- An air scoop that dresses the shoulders and arms of a toy military robot. It should look like a deep, slatted intake facing forward.
- It sits on studs of 4.8 by 1.7 mm. Datum: the seating plane, with x across and y rearward.
- On an arm: four studs at x = -12, -4, 4 and 12, all at y = -8.
- On a shoulder: two studs at x = -12 and 12, y = 0.
- On the arm, a block's face stands at y = -20.1. Nothing may reach below the seating plane, where an axle turns.
- No working load. Children press it on and pull it off with up to 35 N, and it must survive a dropped carton.
- Six on each robot, 180,000 a year.

The two stud patterns fit one grid of four by five, so one scoop of 31.8 by 39.8 mm serves shoulder and arm. Its front edge lies at y = -19.9, just clear of the block.

It is an ABS shell 16 mm high, with flanks that bow in to a 14 mm top. The walls are 1.5 mm, which is also what a stud needs to be gripped between a wall and the tubes inside; round the mouth, the top and flanks are only 1 mm, the floor 1.1 mm and the back wall 1.2 to 1.3 mm. Inner corners under the top and at the rear are rounded to 0.8 mm, so a knock does not start a crack there. Inside the room, the two upright corners where the mouth's back wall meets the flanks are still sharp as drawn, and must be rounded to 0.8 mm too before the mould is cut. The low corners round the studs, and those where the tubes meet the top and flanks, stay square, as in any brick.

The mouth is 6 mm deep. Six slats of 1.2 mm at 3.5 mm pitch stand 1.6 mm behind the rim, which shades them and protects their edges. Behind the mouth the inside room stops short and leaves a closed back wall.

The mould parts at the lower rim. The mouth faces sideways to that pull, so one slide forms it together with its slats.

CAD program (CadQuery, mm):

```python
"""Vent. Air scoop 4 x 5 along Y, with a deep slatted mouth at -Y."""

import math
import cadquery as cq

U = 8.0  # pitch of studs and holes
PLAY = 0.2  # every piece is this much under its grid size
CLUTCH = 0.06
DRAFT = 0.6
SLOPE = math.tan(math.radians(DRAFT))
PLATE = 3.2
STUD_D = 4.8
STUD_SEAT = STUD_D - CLUTCH
WALL = (U - PLAY - STUD_SEAT) / 2  # a brick's wall presses on the stud inside it
ROOF = 1.1
ROOM = PLATE - ROOF  # depth of the room for studs
TUBE_D = U * math.sqrt(2) - STUD_SEAT  # tube between four studs
VENT_H, VENT_TOP, SLATS, SLAT_PITCH = 16.0, 14.0, 6, 3.5


def field(long, wide):
    """Stud places of a piece that is centred on the origin."""
    return [(U * (i - (long - 1) / 2), U * (j - (wide - 1) / 2)) for i in range(long) for j in range(wide)]


def turned(points):
    """A solid of revolution about Z through (radius, z) points."""
    return cq.Workplane("XZ").polyline(points).close().revolve(360, (0, 0, 0), (0, 1, 0))


def stud_tube(height, across=TUBE_D):
    """A drafted tube inside a tall piece."""
    bore, outside, draft = STUD_SEAT / 2, across / 2, SLOPE * height
    return turned([(bore, 0), (outside, 0), (outside + draft, height), (bore - draft, height)])


VENT_HALF, VENT_END = 2 * U - PLAY / 2, 2.5 * U - PLAY / 2
VENT_FLANK = [(VENT_HALF - 0.02, 2.2), (12.2, 9.0), (VENT_TOP / 2, VENT_H)]
VENT_MOUTH, VENT_RIM, SLAT_T, SLAT_SET = 6.0, 1.0, 1.2, 1.6  # the slats stand so far behind the rim
INSIDE_R = 0.8  # where the walls of a hollow piece meet


def vent_section(wall=0.0, y=0.0):
    """The scoop's outline, with bowed flanks; with a wall, the room inside, open below."""
    foot = VENT_HALF + SLOPE * U
    low, middle, high = VENT_FLANK
    section = (
        cq.Workplane("XZ", origin=(0, y, 0))
        .moveTo(-foot, -U)
        .lineTo(foot, -U)
        .lineTo(*low)
        .threePointArc(middle, high)
        .lineTo(-high[0], high[1])
        .threePointArc((-middle[0], middle[1]), (-low[0], low[1]))
        .close()
    )
    if wall:
        section = section.offset2D(-wall, "intersection")
    return section


def vent_mouth():
    """What the mouth takes away, before its slats go in."""
    front, back = -VENT_END, -VENT_END + VENT_MOUTH
    draft = SLOPE * VENT_MOUTH
    rim = vent_section(VENT_RIM, front).val()
    end = vent_section(VENT_RIM + draft, back).val()
    above_sill = (
        cq.Workplane("YZ")
        .polyline([(front, PLATE), (back, PLATE + draft), (back, VENT_H), (front, VENT_H)])
        .close()
        .extrude(2.5 * U, both=True)
    )
    return (
        cq.Workplane(obj=cq.Solid.makeLoft([rim, end], True))
        .intersect(above_sill)
        .faces(">Y")
        .edges()
        .fillet(SLAT_T / 2)
    )


behind_mouth = -VENT_END + VENT_MOUTH + SLAT_T
mouth_housing = (
    cq.Workplane("YZ")
    .polyline([
        (-VENT_END, ROOM),
        (behind_mouth, ROOM),
        (behind_mouth + SLOPE * VENT_H, ROOM + VENT_H),
        (-VENT_END, ROOM + VENT_H),
    ])
    .close()
    .extrude(2.5 * U, both=True)
)
room = (
    cq.Workplane("XY")
    .rect(5 * U, 2 * (VENT_END - WALL))
    .extrude(VENT_H, taper=DRAFT)
    .intersect(vent_section(WALL).extrude(VENT_END, both=True))
    .cut(mouth_housing)
)
room = (
    room.edges()
    .filter(lambda e: (e.BoundingBox().zmax > U and e.BoundingBox().ymin > 0) or e.BoundingBox().zmin > U)
    .fillet(INSIDE_R)
)
tube = stud_tube(VENT_H)
for x, y in field(2, 4):
    room = room.cut(tube.translate((2 * x, y, 0)))

# the slats narrow towards the rim
slats = (
    cq.Workplane("XZ")
    .workplane(offset=VENT_END - SLAT_SET - VENT_MOUTH)
    .rarray(SLAT_PITCH, 1, SLATS, 1)
    .rect(SLAT_T + 2 * SLOPE * VENT_MOUTH, 2 * VENT_H)
    .extrude(VENT_MOUTH, taper=DRAFT)
)
part = (
    cq.Workplane("XY")
    .rect(5 * U, 2 * VENT_END)
    .extrude(VENT_H + 1, taper=DRAFT)
    .intersect(vent_section().extrude(VENT_END, both=True))
    .cut(vent_mouth().cut(slats))
    .cut(room)
)

result = part
```
